Design the link between elbow and wrist of a robot-like desk lamp: white, with no paint to chip, 100 a year.

Datum: the elbow axis, mid-width. Angles run anticlockwise from straight back, seen from the near side.

- Elbow: two hubs, 43.9 mm across, 28 to 50 mm off the middle. Threaded seats, sunk 1 mm into the hubs, for shoulder screws 4 mm across and 6 mm long under 7 x 3 mm heads, at 200° and 245°, 39 mm off.
- Wrist: axis 135 mm ahead, level. Two hubs, 30.9 mm across, 26 to 48 mm off. Seats at 161° and 229°, 37 mm off.
- Near hubs must slide 1 mm lengthwise as joints are tightened.
- Between the elbow hubs turns a 46 mm wide drum, 60 mm across, and a wire passes ahead of it. Between the wrist hubs turns a 22 mm neck. Both swing 45° each way.
- Wire clip: M4, underneath, 105 mm ahead, 17.5 mm to the far side.

The elbow slips at 1.05 N m, the wrist at 0.25. Indoors.

White cast acrylic is coloured right through, so there is no paint to chip. One 8 mm strip, 96 mm wide, is laser-cut flat, bent hot on a jig and annealed.

Each end splits into two fingers that curl round the hubs: 18 mm wide at the elbow, 22 mm at the wrist. This leaves 60 mm for the drum and 52 mm for the neck. A short riser and a bend of 8 mm inside radius set the plate's edge about 12.5 mm clear of the drum, which lets the wire through. The fingers' roots have 2 mm radii.

Key holes are cut after bending. Counterbores sink the heads, and the near holes are 1 mm longer across the arm so that those hubs can slide. At elbow slip, counting only the acrylic beside the counterbores, stress is 1,050 / 213 = 5 MPa. The clip's M4 thread goes straight into the plate.

The part in OpenSCAD (millimetres):

```openscad
// Upper arm.

$fn = 192;
eps = 0.01;

SHEET = 8;
WIDTH = 96;
TIGHT_RADIUS = SHEET;  // inside the bend between riser and plate: the least for hot bending
ROOT_RADIUS = 2;  // where a finger leaves its strip
RIBS = 16;
RIB_PITCH = 360 / RIBS;
KEY_D = 4;
KEY_LENGTH = 6;
KEY_COUNTERBORE = 7.5;  // in the strips
KEY_FLOAT = 1;  // the near fingers' holes are so much longer across the lamp, so that their hubs follow the springs
SPOT_FACE_DEPTH = 1;

// seat: inside the curls
// finger: width of a finger
// hub angle: the middle between a hub's two screws; at the elbow one stands near the riser
// spread: of those screws, to each side
ELBOW_SEAT = 44;
ELBOW_FINGER = 18;
ELBOW_HUB_ANGLE = 256 - 1.5 * RIB_PITCH;
ELBOW_SPREAD = RIB_PITCH;
WRIST_SEAT = 31;
WRIST_FINGER = 22;
WRIST_HUB_ANGLE = 195;
WRIST_SPREAD = 1.5 * RIB_PITCH;

// Radius of the strip's middle line round the joint
ELBOW_CURL = (ELBOW_SEAT + SHEET) / 2;
WRIST_CURL = (WRIST_SEAT + SHEET) / 2;

BEND = TIGHT_RADIUS + SHEET / 2;
ELBOW_FINGER_END = 60;
WRIST_FINGER_END = 357;
RISER = 8;  // from the elbow collar up to the plate
RISER_ANGLE = 99;
PLATE = 96;
PLATE_ANGLE = 177;
ELBOW_ROOT = 3;  // how far the fingers run into the plate
WRIST_ROOT = 2.5;
CLIP_ALONG = 64;  // the wire's clip under the plate
CLIP_Z = -27;
CLIP_REACH = 9.5;
CLIP_SCREW = 4;

function polar(length, angle) = length * [cos(angle), sin(angle)];

// Centres of the bends, and the middle of the sheet where the elbow's fingers end
ELBOW_CENTRE = [0, 0];
BEND_CENTRE = ELBOW_CENTRE + polar(ELBOW_CURL + BEND, RISER_ANGLE + 90) + polar(RISER, RISER_ANGLE);
PLATE_START = BEND_CENTRE + polar(BEND, PLATE_ANGLE - 90) + polar(ELBOW_ROOT, PLATE_ANGLE);
WRIST_CENTRE = PLATE_START + polar(PLATE - ELBOW_ROOT, PLATE_ANGLE) + polar(WRIST_CURL, PLATE_ANGLE + 90);
FULL_WIDTH_LENGTH = PLATE - ELBOW_ROOT - WRIST_ROOT;

CLEAR = 120;  // length of the cutters that part the fingers

function arc(centre, radius, start, end) =
    let (steps = ceil(abs(end - start) / 360 * $fn))
    [for (i = [0 : steps]) centre + polar(radius, start + (end - start) * i / steps)];

// The line that runs so far to the left of the strip's middle
function strip_line(left) = concat(
    arc(ELBOW_CENTRE, ELBOW_CURL + left, ELBOW_FINGER_END, RISER_ANGLE - 270),
    arc(BEND_CENTRE, BEND - left, RISER_ANGLE - 90, PLATE_ANGLE - 90),
    arc(WRIST_CENTRE, WRIST_CURL - left, PLATE_ANGLE - 90, WRIST_FINGER_END)
);

function reversed(points) = [for (i = [len(points) - 1 : -1 : 0]) points[i]];

// The strip as seen from the side
module edge_face() {
    polygon(concat(strip_line(-SHEET / 2), reversed(strip_line(SHEET / 2))));
}

// x along the plate, y toward its underside
module on_plate() {
    translate(PLATE_START) rotate(PLATE_ANGLE) children();
}

// The space between two fingers, from their roots toward +x
module finger_gap(finger) {
    gap = WIDTH - 2 * finger;
    rotate([90, 0, 0])
        linear_extrude(CLEAR, center = true)
            hull() {
                for (side = [-1, 1])
                    translate([ROOT_RADIUS, side * (gap / 2 - ROOT_RADIUS)]) circle(ROOT_RADIUS);
                translate([CLEAR - 1, -gap / 2]) square([1, gap]);
            }
}

// Round, or longer by slot across the lamp
module key_outline(width, slot) {
    hull()
        for (x = [-slot / 2, slot / 2])
            translate([x, 0]) circle(d = width);
}

// What is cut from a curl for a shoulder screw that seats on z = 0
module key_hole(slot = 0) {
    linear_extrude(KEY_LENGTH + eps) key_outline(KEY_D, slot);
    translate([0, 0, KEY_LENGTH])
        linear_extrude(SHEET / 2) key_outline(KEY_COUNTERBORE, slot);
}

// The far hub is located, and the near one floats
module finger_holes(centre, seat, finger, hub_angle, spread) {
    for (end = [1, -1], way = [-1, 1])
        translate([centre.x, centre.y, end * (WIDTH - finger) / 2])
            rotate(hub_angle + way * spread)
                translate([seat / 2 - SPOT_FACE_DEPTH, 0, 0])
                    rotate([0, 90, 0])
                        key_hole(end > 0 ? KEY_FLOAT : 0);
}

difference() {
    linear_extrude(WIDTH, center = true) edge_face();

    on_plate() {
        mirror([1, 0, 0]) finger_gap(ELBOW_FINGER);
        translate([FULL_WIDTH_LENGTH, 0, 0]) finger_gap(WRIST_FINGER);
        // the wrist's fingers curl back under the plate
        translate([FULL_WIDTH_LENGTH - 2 * WRIST_CURL, SHEET, -WIDTH / 2 + WRIST_FINGER])
            cube([4 * WRIST_CURL, CLEAR / 2 - SHEET, WIDTH - 2 * WRIST_FINGER]);
        // thread for the wire's clip
        translate([CLIP_ALONG, 0, CLIP_Z + CLIP_REACH])
            rotate([90, 0, 0])
                cylinder(d = CLIP_SCREW, h = SHEET + 2 * eps, center = true);
    }

    finger_holes(ELBOW_CENTRE, ELBOW_SEAT, ELBOW_FINGER, ELBOW_HUB_ANGLE, ELBOW_SPREAD);
    finger_holes(WRIST_CENTRE, WRIST_SEAT, WRIST_FINGER, WRIST_HUB_ANGLE, WRIST_SPREAD);
}
```
